In a robot joint a circuit board reads the angle of a cable tube that turns through its middle. The board must stay centred on the tube within about 0.1 mm, or the reading suffers. This part does the centring and is glued into the board.

Datum: the tube's axis, z = 0 on the board's underside.

- Board: 1.6 mm thick, hole Ø22.
- Tube: polished stainless, Ø17.6 from z = −1.5 to 3.5; below that it widens to Ø18 at z = −2.
- Encoder ring on the tube from z = 3.5 up; under the board the hollow motor shaft, Ø20.5 to Ø23.4, spins with its end at z = −2, and carries a disc at z = −3.6 and below.
- Up to 30 rpm, back and forth, with a few newtons of side load.
- No grease near the board, and nothing that could short it.
- 30 a year.

A ball bearing won't fit between a 17.6 mm tube and a 22 mm hole, so this is a plain bush. It has to run dry and insulate, which rules out bronze beside the board's tracks. Cotton phenolic does both and turns cleanly from bar, and at 30 rpm the tube slides at only 28 mm/s.

The bore is Ø17.68, which leaves 0.04 mm all round, free to turn. The outside is Ø21.84, so 0.08 mm is left for glue. Together they could pass the 0.1 mm, so the bush must be glued in on a centring pin. A flange of Ø23.6, 1 mm thick, rests on the board and sets the height.

It stands from z = −1 to 2.6. That keeps 0.9 mm from the encoder ring, 1 mm from the end of the motor shaft, 2.6 mm from the disc and 0.5 mm from where the tube widens. The bore's lower edge is chamfered to help the tube in.

The model, in FreeCAD:

```python
"""Large tube bush. The board's underside, z = 0 in the brief, lies at z = 32 here."""

import FreeCAD as App
import Part
from FreeCAD import Vector

BOARD_T, BOARD_RISE = 1.6, 20
back, tube, board_hole = 12, 9, 11

# centres the board, and so its encoder chips, on the cable tube
bore, seat, low = tube - 0.16, board_hole - 0.08, back + BOARD_RISE - 1
top = back + BOARD_RISE + BOARD_T

corners = [
    (bore, low + 0.5), (bore + 0.5, low),
    (seat - 0.3, low), (seat, low + 0.3),
    (seat, top), (board_hole + 0.8, top),
    (board_hole + 0.8, top + 1), (bore, top + 1),
]
points = [Vector(r, 0, z) for r, z in corners]
section = Part.Face(Part.makePolygon(points + points[:1]))

result = section.revolve(Vector(0, 0, 0), Vector(0, 0, 1), 360)
Part.show(result)
```
